Inside a drive tray's front, this piece holds the closed handle until a button pushes it aside. x runs right from the tray's middle, y back from its face, z from mid-height; all in mm.

- Track: between walls at y 4.0 and 9.4, and ribs at z ±2.7. The left wall is at x −33.5.
- Handle's tooth: 4 high, comes in from the front. Its barb spans x −21.0 to −19.8, with the holding face at y 5.5; its end reaches y 7.2, and 0.5 more when pressed hard.
- Button's wedge: 2 high, 40° face, tip at x −28.9 and y 5.2, moving back 2.2.
- The button's spring, 2.2 across, passes through at x −26.5.
- Return spring: 2.6 across, axis at y 8, from x −33.8, 5 long when fitted.
- A hand may tug the latched handle with 25 N.
- It must slide without grease. Yearly need: 500,000.

Sliding dry between plastic walls and against a metal tooth points to acetal, injection moulded with one slide for the mouth between nose and arm.

The body is 5 mm high and 5.2 deep, with 0.1 mm of play front and back. Its nose ends at x −20.0 and so overlaps the barb by 1.0 mm. The wedge moves it 1.85 mm, which clears the barb by 0.85. A 0.7 mm chamfer on the nose lets the incoming tooth push it aside.

The nose is 1.25 mm thick. A 25 N tug, 1 mm from its root, bends it at 25 / 1.3 = 19 MPa, well within acetal.

A thin arm runs on behind the tooth and lengthens the guide, so the off-centre push doesn't cock the catch. A window 2.6 mm high holds the 40° ramp and is long enough for the button's spring at both ends of travel. The return spring lies in a trough open to the rear, so it drops in during assembly.

The model, in CadQuery:

```python
"""Catch. A ramp takes the button's wedge, a trough behind it holds the spring, a nose holds the lever."""

import cadquery as cq
from math import radians, tan

play = 0.2
click, slide_play = 0.15, 0.1                            # a barb passes its edge by so much; play at each side of a slider
room_y = 4
tooth_xs = (-19.8, -18.2)
tooth_ys = (5.5, 7.2)
stroke = 2.2
wedge_x = -28.9
wedge_y = 5.2
wedge_angle = 40
catch_xs, catch_z, nose_lead, ramp_y = (-30.7, -21.5), 2.5, 0.7, 6.4
arm_x, arm_t = -17.5, 1.2                                # an arm behind the tooth keeps the catch square
spring_x = -28.8
spring_y = 8
catch_coil, button_coil = (0.25, 2.6, 5, 6), (0.3, 2.2, 13, 9.8)         # wire, outer diameter, turns, free length
return_x = -26.5
guide_y = 9.4
wedge_slope = tan(radians(wedge_angle))
throw = stroke * wedge_slope                             # of the catch
hold_y = tooth_ys[0] - click
catch_ys = (room_y + slide_play, guide_y - slide_play)

(tail, end), (front, rear), nose = catch_xs, catch_ys, tooth_xs[0] - play
ramp = [wedge_x + (y - wedge_y) * wedge_slope for y in (front, ramp_y)]
window = return_x + button_coil[1] / 2 + throw + play                # the button's spring passes through too
trough = catch_coil[1] + play
trough_y = spring_y - trough / 2

body = (
    cq.Workplane("XY")
    .polyline([(tail, front), (nose - nose_lead, front), (nose, front + nose_lead), (nose, hold_y), (end, hold_y), (end, rear - arm_t),
               (arm_x, rear - arm_t), (arm_x, rear), (tail, rear)])
    .close()
    .extrude(catch_z, both=True)
)
spring_trough = (
    cq.Workplane("XY", origin=(tail, trough_y, 0))
    .box(spring_x - tail, rear - trough_y, trough, centered=(False, False, True))
)
ramp_window = (
    cq.Workplane("XY")
    .polyline([(ramp[0], front), (window, front), (window, rear), (ramp[1], rear), (ramp[1], ramp_y)])
    .close()
    .extrude(button_coil[1] / 2 + play, both=True)
)
catch = body.cut(spring_trough).cut(ramp_window)

result = catch
```
